Two quarter-turn locks close the door of a splash-proof cabinet, and 6,000 of these fixed bodies are needed a year. Each sits in a 1.5 mm steel door, in a 19.4 mm hole with flats 16.4 apart. It carries a turning insert: a head 13 mm across and 9 long, whose rear face sits 6 behind the door's face, and a spindle that tapers from 9 mm at 0.8 degrees a side, sealed by a 9 x 1.5 O-ring. On the spindle, 22.7 behind the door's face, sits a 3 mm thick cam with a 0.6 mm wave washer 13 mm across in front of it. The cam has a 140 degree recess outside 6.8 mm radius and must stop after 90 degrees in both directions. A hand can put 3 N m on the key. Operators see the front; IP54.

Thread, tapered bore, key recess and stop in one small visible piece suit a zinc die casting, chrome plated. The body is 19 mm across with flats at 16, which stop it turning in the door. Its M19 x 1 thread for a lock nut is cast by two side slides that part on the flats, where a parting line harms no thread.

A 23 mm head covers the hole and clamps a 1 mm flat seal to 0.8. Its edge is rounded to 2.5. Inside, the bore steps down from the recess for the insert's head to an O-ring seat 2 mm deep and a tapered bearing with about 0.13 mm clearance all round.

The stop is a lug on the rear end, 50 degrees wide, so the 140 degree recess leaves 90 of turn. It spans 7 to 8.8 mm radius, outside the wave washer, and enters the cam by 2.3 mm. 3 N m at 7.9 mm is 380 N, or 31 MPa of shear over 12 mm².

The model, in CadQuery:

```python
"""Lock housing."""

from math import cos, radians, sin, tan
import cadquery as cq

SHEET = 1.2  # thickness of the cabinet's front flange, behind which the cam turns
FACE_Y = 21.5
LOCK_HEAD = 23
LOCK_D = 19
LOCK_FLATS = 16
SPINDLE = 9
LOCK_GAP = 0.8
LOCK_SEAT = 6
WAVE = 0.6
CAM_Z = FACE_Y + SHEET
LUG_R = 7
LUG_ARC = 50


def both_sides(half):
    return half + [(-x, y) for x, y in reversed(half)]


def sector(plane, inner, outer, start, arc):
    def at(radius, angle):
        return radius * cos(radians(angle)), radius * sin(radians(angle))

    middle, stop = start + arc / 2, start + arc
    return (
        plane.moveTo(*at(inner, start))
        .lineTo(*at(outer, start))
        .threePointArc(at(outer, middle), at(outer, stop))
        .lineTo(*at(inner, stop))
        .threePointArc(at(inner, middle), at(inner, start))
        .close()
    )


end, bore, flat = WAVE - CAM_Z, SPINDLE / 2 + 0.1, LOCK_FLATS / 2

# the die parts along the middle of the flats
flats = (
    cq.Workplane("XY", origin=(0, 0, end))
    .polyline(both_sides([(flat - 0.2, -LOCK_HEAD / 2), (flat, 0), (flat - 0.2, LOCK_HEAD / 2)]))
    .close()
    .extrude(LOCK_GAP - end)
)
barrel = (
    cq.Workplane("XY", origin=(0, 0, end))
    .circle(LOCK_D / 2)
    .extrude(LOCK_GAP - end)
    .intersect(flats)
)

head_top = LOCK_HEAD / 2 - (4 - LOCK_GAP) * tan(radians(5))
head = (
    cq.Workplane("XZ")
    .polyline([(0, LOCK_GAP), (LOCK_HEAD / 2, LOCK_GAP), (head_top, 4), (0, 4)])
    .close()
    .revolve(360, (0, 0), (0, 1))
    .edges(">Z")
    .fillet(2.5)
)

# the lug that stops the cam
lug = sector(
    cq.Workplane("XY", origin=(0, 0, end)),
    LUG_R, LOCK_D / 2 - 0.7, 90 - LUG_ARC / 2, LUG_ARC,
).extrude(-2.9)

# key recess, O-ring seat and bearing
recess = (
    cq.Workplane("XZ")
    .polyline([
        (0, 4), (8.2, 4), (7, 2.8), (6.7, -LOCK_SEAT), (5.75, -LOCK_SEAT), (5.7, -LOCK_SEAT - 2),
        (bore, -LOCK_SEAT - 2), (bore - 0.2, end), (0, end),
    ])
    .close()
    .revolve(360, (0, 0), (0, 1))
)

result = barrel.union(head).union(lug).cut(recess)
```
